A drone's folding arm is locked by a hand lever whose cam tightens a bolt.

Datum: middle of the joint face; x along the arm, z along the fold pin, y toward that pin.

- The lever turns on a 13.94 mm barrel along z at (40, -41). The bolt pulls it toward -x with 4.2 kN.
- Shut, the cam bears in a cradle of radius 12.02 about (32.1, -42.4), 42 mm wide.
- The bolt's 14 mm washers sit beyond the barrel, on y = -41.
- The arm's sleeve, 51.5 mm across, runs through (26, 0, 0) and leans 6.5° toward +z. Shut, the lever rests on it.
- It carries a 6 x 3 magnet against the sleeve at x = 74.7, and a sprung catch, 10 mm wide, on a 3 mm pin at (92.6, -39.5). The catch runs out past the lever's tip to x = 149, where the hand pulls it.
- It opens 52° by gloved hand, with at most about 200 N.
- Outdoors.
- 40,000 a year.

The handle must follow a leaning arm while the cam stays square to the pin. That shape suits a casting, so it is die cast in A380. The cam and the 14 mm barrel bore are machined.

The cam's centre lies 8 mm from the barrel and 10° past the line of pull. The bolt therefore holds the lever shut with 4,200 × 0.008 × sin 10° = 5.8 N m. Opening must beat that and, at a friction of 0.15, another 12 N m at cam and barrel. The handle reaches about 90 mm beyond the barrel, which gives 200 N at its tip, and somewhat less at the catch's end.

The head is 42 mm wide to use the whole cradle, and slotted in the middle for bolt and washers. In the line of pull, bore and cam face are 13 mm apart, with a cored hole of about 4 mm between them.

The handle is a channel with walls of about 3 mm. Inside stand a foot that lands on the sleeve and holds the magnet, a seat with a 4 mm peg for the catch's spring, and stops for the catch. The tip has an opening 12 mm wide, through which the catch reaches out to the hand and swings.

The part in FreeCAD (millimetres):

```python
"""Right lever."""

from math import atan2, cos, radians, sin, tan
import FreeCAD as App
import Part
from FreeCAD import Vector

ARM_RISE = 6.5
SOCKET_D = 51.5
TUBE_CROSSING = 26
BARREL_AT = (40, -41)
BARREL_D = 14
CAM_R = 12
CAM_THROW = 8
PAST_CENTRE = 10
CAM_HALF = 21
CAM_SLOT = 7.6
CAM_AT = (BARREL_AT[0] - CAM_THROW * cos(radians(PAST_CENTRE)), BARREL_AT[1] - CAM_THROW * sin(radians(PAST_CENTRE)))
SWITCH_X = 49
MAGNET = (6, 3)
CATCH_AT = (67, -39.5)
CATCH_W = 10
CATCH_PIN = (3, 36)
CATCH_SPRING_AT, CATCH_SPRING = (80, -27.5), {"wire": 0.7, "outer": 6, "active_coils": 6, "free_length": 17, "fitted_length": 11.5}
X = Vector(1, 0, 0)
Y = Vector(0, 1, 0)
Z = Vector(0, 0, 1)
BOTH = (-1, 1)

# The tube's axis in its sleeve.
tube_place = App.Placement(Vector(TUBE_CROSSING, 0, 0), App.Rotation(Y, -ARM_RISE))
# For sketches along the tube, with heights in y.
beside = tube_place * App.Placement(Vector(), App.Rotation(X, -90))
# For sketches in (x, z), with heights in -y.
upright = App.Placement(Vector(), App.Rotation(X, 90))


def outline(corners, z=0, inset=0):
    """A wire through corners (x, y) or (x, y, radius), counterclockwise, drawn in by inset."""
    points = [Vector(c[0], c[1], z) for c in corners]
    turns = []
    for k, corner in enumerate(corners):
        a = (points[k] - points[k - 1]).normalize()
        b = (points[(k + 1) % len(points)] - points[k]).normalize()
        angle = atan2(a.cross(b).z, a.dot(b))
        point = points[k] + Z.cross(a + b) * (inset / (1 + a.dot(b)))
        if len(corner) > 2 and corner[2]:
            radius = max(corner[2] - inset * (1 if angle > 0 else -1), 0.3)
            reach = radius * tan(abs(angle) / 2)
            middle = point + (b - a).normalize() * (radius * (1 / cos(angle / 2) - 1))
            turns.append((point - a * reach, middle, point + b * reach))
        else:
            turns.append((point, None, point))
    edges = []
    for (start, middle, stop), following in zip(turns, turns[1:] + turns[:1]):
        if middle is not None:
            edges.append(Part.Arc(start, middle, stop).toShape())
        if (following[0] - stop).Length > 1e-6:
            edges.append(Part.LineSegment(stop, following[0]).toShape())
    return Part.Wire(edges)


def span(x0, x1, y0, y1):
    return [(x0, y0), (x1, y0), (x1, y1), (x0, y1)]


def rect(length, width, at=(0, 0)):
    return span(at[0] - length / 2, at[0] + length / 2, at[1] - width / 2, at[1] + width / 2)


def polar(radius, angle):
    return radius * cos(radians(angle)), radius * sin(radians(angle))


def block(corners, z0, z1, draft=0, on=App.Placement()):
    """Extrudes an outline from z0 to z1, narrowing by the draft."""
    if draft:
        top = outline(corners, z1, abs(z1 - z0) * tan(radians(draft)))
        solid = Part.makeLoft([outline(corners, z0), top], True, True)
    else:
        solid = Part.Face(outline(corners, z0)).extrude(Vector(0, 0, z1 - z0))
    return solid.transformed(on.toMatrix())


def boss(d, z0, z1, at, draft, on=App.Placement()):
    """A round boss, d across at z0."""
    height = abs(z1 - z0)
    solid = Part.makeCone(d / 2, d / 2 - height * tan(radians(draft)), height, Vector(at[0], at[1], z0), Vector(0, 0, z1 - z0))
    return solid.transformed(on.toMatrix())


LEVER_L, LEVER_WEB, LEVER_GATE = 104, -48.7, (49, CAM_HALF - 0.3)
LEVER_PARTING = App.Placement(Vector(*CAM_AT, 0), App.Rotation(Z, 4)) * App.Placement(Vector(-CAM_AT[0], 0, 0), App.Rotation())


def lever_plan(head, handle):
    """An outline in (x, z) from half widths: the head's square to the pin, the handle's along the tube."""
    halves = []
    for k in BOTH:
        half = [(x, k * z) for x, z in head]
        for x, z, r in handle:
            p = tube_place.multVec(Vector(x, 0, k * z))
            half.append((p.x, p.z, r))
        halves.append(half)
    return halves[0] + halves[1][::-1]


def lever_body():
    plan = lever_plan([(10, CAM_HALF), (52, CAM_HALF)], [(46, 21.5, 40), (90, 19, 30), (LEVER_L + 6, 7, 0)])
    body = block([(CAM_AT[0], -51.5), (70, -51.5, 80), (131, -37.8), (131.2, -35.5), (131, -33), (80, -31, 80), (CAM_AT[0], -30.8)], -40, 40)
    body = body.fuse(Part.makeCylinder(CAM_R, 80, Vector(*CAM_AT, -40)))
    halves = [block(plan, 0, k * 16, 3, LEVER_PARTING * upright) for k in BOTH]
    return body.common(halves[0].fuse(halves[1]))


def lever_blank():
    """An eccentric head on a channel handle. Its foot lands on the sleeve past dead centre."""
    part = lever_body()
    channel = block(lever_plan([(10, CAM_SLOT + 0.9), (49.2, CAM_SLOT + 0.9), (49.2, CAM_HALF - 3)], [(46, 18.5, 30), (88, 16.5, 6), (100.5, 8.5, 3)]), 28, 56, 2, upright)
    channel = channel.common(block([(10, -56), (BARREL_AT[0] + 0.3, -56), (BARREL_AT[0] + 0.6, LEVER_WEB), (44, LEVER_WEB), (52, LEVER_WEB + 0.5), (72, LEVER_WEB + 0.2, 60), (132, -35), (132, -28), (10, -28)], -40, 40))
    part = part.cut(channel)
    part = part.cut(block(span(92, LEVER_L + 6, -CATCH_W / 2 - 1.1, CATCH_W / 2 + 1.1), -29, -44, 2, beside))
    for k in BOTH:
        part = part.fuse(block(rect(9, 2.2, at=(CATCH_AT[0], k * (CATCH_W / 2 + 1.7))), CATCH_AT[1] + 4.5, -45, -2, beside))
    for x, top, foot in ((58.2, -43.5, -47), (90, -37.85, -40)):  # the catch's stops
        part = part.fuse(block(rect(3.4, 6, at=(x, 0)), top, foot, -3, beside))
    part = part.fuse(boss(10, -SOCKET_D / 2, LEVER_WEB, (SWITCH_X, 0), -1.5, beside))
    part = part.cut(boss(5.6, -SOCKET_D / 2, -47, (SWITCH_X, 0), 1.5, beside))
    seat = CATCH_SPRING_AT[1] - CATCH_SPRING["fitted_length"]
    for d, y in ((7.5, seat), (4, seat + 2.5)):
        part = part.fuse(boss(d, y, -42.3, (CATCH_SPRING_AT[0], 0), -3, beside))
    return part


def lever_holes():
    """The barrel's bore, the catch pin's hole and the magnet's drilled seat."""
    barrel = Part.makeCylinder(BARREL_D / 2, 2 * CAM_HALF + 2, Vector(*BARREL_AT, -CAM_HALF - 1))
    pin = Part.makeCylinder(CATCH_PIN[0] / 2, 2 * CAM_HALF, Vector(*CATCH_AT, -CAM_HALF))
    r, depth = (MAGNET[0] + 0.1) / 2, MAGNET[1] + 0.3
    magnet = Part.makeCylinder(r, depth + 1, Vector(SWITCH_X, 0, -SOCKET_D / 2 + 1), -Z)
    magnet = magnet.fuse(Part.makeCone(r, 0, 0.6 * r, Vector(SWITCH_X, 0, -SOCKET_D / 2 - depth), -Z))
    return [barrel, pin.transformed(tube_place.toMatrix()), magnet.transformed(beside.toMatrix())]


part = lever_blank()
for k in BOTH:
    for angle in (108, 184, 260):
        x, y = polar(6.3, angle)
        part = part.cut(boss(3.8, k * CAM_SLOT, k * 40, (CAM_AT[0] + x, CAM_AT[1] + y), -1.2))
# the flat where the gate is milled off
part = part.cut(Part.makeBox(16, 40, 30 - LEVER_GATE[1], Vector(LEVER_GATE[0] - 8, BARREL_AT[1] - 20, -30)))
for tool in lever_holes():
    part = part.cut(tool)

result = part.removeSplitter()
Part.show(result)
```
